Background: the neck of a robot head turns on a hollow vertical hub. This part turns with the hub, limits its travel and tells the controller where the end is.

Datum: hub axis, seen from above, angles counter-clockwise from the hub's key.
- Hub: 25 mm, with a key 4 mm wide that stands 1.5 mm out of it. The part is clamped between a sleeve and a pulley.
- A fixed post at radius 44 mm has a rubber sleeve 14 mm across and 6 mm long. With the neck straight ahead it stands at 0°.
- Free travel is 55° each way; the stop follows within 1°.
- A 4 mm steel pin for an optical switch stands upright at radius 43 mm and 77°.
- The drive can push against the stop with 5.5 N m.
- Fixed pillars stand round it: nothing may sweep beyond 64 mm.
- Indoors; 10 a year.

Both stops and the switch pin belong to one angle, so I put them in one flat plate that the key clocks. Laser-cut 5052 aluminium, 6 mm thick, matches the length of the rubber sleeve.

The stop is a curved slot at radius 44 mm, 15 mm wide, with its end centres at ±55°. The 14 mm sleeve has 0.5 mm left there, so it touches 0.5 / 44 rad, or 0.65°, later. At 5.5 N m the contact force is 5.5 / 0.044 = 125 N. Two broad arms carry it from the slot's ends to the hub. The key sees 5.5 / 0.0125 = 440 N on about 1.4 x 5.8 mm, some 54 MPa, which this alloy bears.

A band 27 mm wide surrounds the slot and leaves 6 mm on either side. It runs on past one end to hold the switch pin, whose hole is reamed 0.02 mm tight. The outermost edge sweeps at 57.5 mm.

CAD program (CadQuery, mm):

```python
"""Flag arm. Keyed on the hub. The ends of its slot are the yaw's stops; it carries the pin that the home switch sees."""

import math
import cadquery as cq

YAW = -11
YAW_RANGE = (-44, 66)
BEARINGS = {6805: (25, 37, 7), 6802: (15, 24, 5), 6800: (10, 19, 5)}
PRESS = 0.02
KEYS = {10: (3, 14, 1.8), 15: (5, 16, 3), 25: (4, 18, 2.5)}      # DIN 6885, by shaft: width, length, depth of the seat; the hollow hub's is a small one
YAW_FLAG = (43, 77)
FLAG_ARM_T = 6
YAW_STOP_R = 44
YAW_BUFFER_D = 14


def polar(radius, angle, centre=(0, 0)):
    return (centre[0] + radius * math.cos(math.radians(angle)), centre[1] + radius * math.sin(math.radians(angle)))


def arc_slot(radius, start, end, width):
    r = width / 2
    middle = (start + end) / 2
    return (
        cq.Workplane("XY")
        .moveTo(*polar(radius + r, start))
        .threePointArc(polar(radius + r, middle), polar(radius + r, end))
        .threePointArc(polar(r, end + 90, polar(radius, end)), polar(radius - r, end))
        .threePointArc(polar(radius - r, middle), polar(radius - r, start))
        .threePointArc(polar(r, start - 90, polar(radius, start)), polar(radius + r, start))
        .close()
        .extrude(FLAG_ARM_T)
    )


def key_floor(shaft):
    return shaft / 2 - KEYS[shaft][2]


def key_top(shaft):
    return key_floor(shaft) + KEYS[shaft][0]


def lobe(hub_r, distance, angle, tip_r):
    """The plate inside a band round a circle on the origin and one at this distance and angle."""
    tip = polar(distance, angle)
    normal = math.degrees(math.acos((hub_r - tip_r) / distance))
    return (
        cq.Workplane("XY")
        .moveTo(*polar(hub_r, angle + normal))
        .threePointArc(polar(hub_r, angle + 180), polar(hub_r, angle - normal))
        .lineTo(*polar(tip_r, angle - normal, tip))
        .threePointArc(polar(tip_r, angle, tip), polar(tip_r, angle + normal, tip))
        .close()
        .extrude(FLAG_ARM_T)
    )


start, end = (-YAW - angle for angle in YAW_RANGE[::-1])
keyway = key_top(25) + 0.3

arm = arc_slot(YAW_STOP_R, start, YAW_FLAG[1] - 8, YAW_BUFFER_D + 13)
for angle in (start, end):
    arm = arm.union(lobe(19, YAW_STOP_R, angle, 11))

result = (
    arm.cut(arc_slot(YAW_STOP_R, start, end, YAW_BUFFER_D + 1))
    .moveTo(0, 0)
    .circle((BEARINGS[6805][0] + 0.15) / 2)
    .cutBlind(FLAG_ARM_T)
    .moveTo(keyway / 2, 0)
    .rect(keyway, KEYS[25][0] + 0.1)
    .cutBlind(FLAG_ARM_T)
    .moveTo(*polar(*YAW_FLAG))
    .circle((4 - PRESS) / 2)
    .cutBlind(FLAG_ARM_T)
)
```
